A welder's blower also cools its rod feed. We need the link that carries about 75 l/min of cold air up from the blower housing to a finned aluminium body. No clips: it is pushed in from below.

Datum: the finned body's horizontal axis and its rear face. Your part stands upright, its centre line 3 behind that face.
- Blower housing: wall 3 thick, outside about 71 below the axis, with a 15 mm hole.
- Nose cover: wall 3 thick, outside about 50 below, with a 15 mm hole.
- Finned body: 64 across. Its air inlet is in the rear face, 8 wide, from 24.5 to 30 below the axis.
- Behind the body, a boss 45 across lies on the same axis.

Pressure is about 3 kPa, and the parts may shift by a few tenths. The body gets warm. 3,000 a year.

Two holes and a body that don't line up exactly call for something soft, so I mould the link in EPDM. It seals by its own squeeze: 16 mm outside in 15 mm holes. Above each wall it bulges, which keeps it from dropping without clips, and the finned body stops it from rising. Inside the blower housing only the foot's 1 mm chamfer stands clear of the wall, so nothing hooks there.

It is 51.7 mm long. The foot reaches 75 below the axis, just inside the blower housing, and the top stops at 23.3, under the boss.

The inlet faces rearward, so the air has to leave sideways. The top is closed, 2 mm thick, and a notch in the head fits the lower rear edge of the finned body. The notch cuts into the bore and so opens it right at the inlet. It is 0.3 mm tight on both faces, to seal there.

The bore narrows from 11.5 to 9.8 mm, because the core pin needs 1° of draft. Chamfers of 1 mm help it into the holes.

The part in OpenSCAD (millimetres):

```openscad
// Cold air hose. Its closed head is notched to sit on the finned cooling body's lower rear edge, where it opens into the body's air inlet.
// The origin is the middle of the foot, 75 below the body's axis and 3 behind its rear face; x points rearward and z up.

$fn = 96;

MOULD_DRAFT = 1;
BARREL_X = 26;
BARREL_L = 140;
COOLER_D = 64;
COOLER_L = 60;
BRANCH_X = 229;
BRANCH_Z = -75;
HOSE_D = 16;  // it bulges above both walls that it is squeezed through
HOSE_BORE = 11.5;
HOSE_L = 51.7;
HOSE_CAP = 2;
HOSE_SQUEEZE = 0.3;
HOSE_CHAMFER = 1;
COOLER_X = BARREL_X + BARREL_L;

// A round piece, revolved about z; the profile's points are [diameter, z].
module turned(profile) {
    rotate_extrude()
        polygon([for (p = profile) [p[0] / 2, p[1]]]);
}

module hose_body() {
    bore_l = HOSE_L - HOSE_CAP;
    rim_d = HOSE_D - 2 * HOSE_CHAMFER;

    turned([
        [HOSE_BORE, 0],
        [rim_d, 0],
        [HOSE_D, HOSE_CHAMFER],
        [HOSE_D, HOSE_L - HOSE_CHAMFER],
        [rim_d, HOSE_L],
        [0, HOSE_L],
        [0, bore_l],
        [HOSE_BORE - 2 * bore_l * tan(MOULD_DRAFT), bore_l]
    ]);
}

module cooling_body() {
    translate([COOLER_X - BRANCH_X, 0, -BRANCH_Z])
        rotate([90, 0, 90])
            cylinder(d = COOLER_D - 2 * HOSE_SQUEEZE, h = COOLER_L - HOSE_SQUEEZE, $fn = 192);
}

difference() {
    hose_body();
    cooling_body();
}
```
